- Turns the push of an electric actuator into the lift of a mower deck.
- Datum: the axis of a steel cross-shaft, 20 diameter, on which the part is fixed.
- Deck pin: 8 diameter, 150 from the shaft, 3° above the horizontal toward the rear.
- Actuator pin: 8 diameter, 110 from the shaft, at 109° from the same horizontal.
- The parts work in pairs, with 26 between their inner faces. The actuator's 20 mm eye, or a deck stay 22 wide over its bushes, lies between them.
- It swings 46° down and 8° up from this position.
- Load on each: 750 N at the actuator pin, balanced by 550 N at the deck pin.
- Wet grass and grit all round.
- 1,600 a year, four per machine.

All the forces lie in one plane, so a flat plate carries both arms. One outline holds both pin holes, and the angle between the arms can't drift as it could with two welded levers. The part is laser-cut from 6 mm S235 and welded to the shaft in a jig.

The arms taper from 40 mm round the shaft to 26 mm round the pins, as the bending moment does. Twenty millimetres out from the shaft's axis the actuator arm is about 37 wide and sees 750 × 90 = 68 N m, or some 50 MPa. The pins press on the holes with 750 / (8 × 6) = 16 MPa.

The shaft hole is 20.2, for a close fit before welding. The pin holes are 8.25, so that pins still pass through both plates of a pair.

The part in build123d (millimetres):

```python
"""Bell crank."""

import math
from build123d import *

SHAFT_D = 20
LEVER_T = 6
LEVER_HUB = 40
LEVER_END = 26
PIN_D = 8
ARM_L = 150
ARM_ANGLE = 3
CRANK_L = 110
CRANK_ANGLE = 109


def polar(radius, degrees):
    return radius * math.cos(math.radians(degrees)), radius * math.sin(math.radians(degrees))


def hull(circles, grow=0):
    """The taut line round circles (x, y, r) that are listed anticlockwise."""
    runs = []
    for (x0, y0, r0), (x1, y1, r1) in zip(circles, circles[1:] + circles[:1]):
        out = math.degrees(math.atan2(y1 - y0, x1 - x0) - math.acos((r0 - r1) / math.hypot(x1 - x0, y1 - y0)))
        runs.append((Vector(x0, y0) + Vector(polar(r0 + grow, out)), Vector(x1, y1) + Vector(polar(r1 + grow, out))))
    with BuildLine() as line:
        for (a, b), (c, _) in zip(runs, runs[1:] + runs[:1]):
            Line(a, b)
            TangentArc(b, c, tangent=b - a)
    return line.wire()


ARM = polar(ARM_L, ARM_ANGLE)
CRANK = polar(CRANK_L, CRANK_ANGLE)


def lever(*ends, slot=0):
    """A plate that is welded on a cross-shaft, with a pin hole, or a slot along the arm, at each end."""
    with BuildPart() as piece:
        with BuildSketch():
            for end in ends:
                x, y, _ = Vector(end) + Vector(end).normalized() * slot / 4
                add(Face(hull([(0, 0, LEVER_HUB / 2), (x, y, LEVER_END / 2)])))
            Circle(SHAFT_D / 2 + 0.1, mode=Mode.SUBTRACT)
            with Locations(*ends):
                if slot:
                    SlotCenterToCenter(slot, PIN_D + 0.25, rotation=ARM_ANGLE, mode=Mode.SUBTRACT)
                else:
                    Circle(PIN_D / 2 + 0.125, mode=Mode.SUBTRACT)
        extrude(amount=LEVER_T)
    return piece.part


result = lever(ARM, CRANK)
```
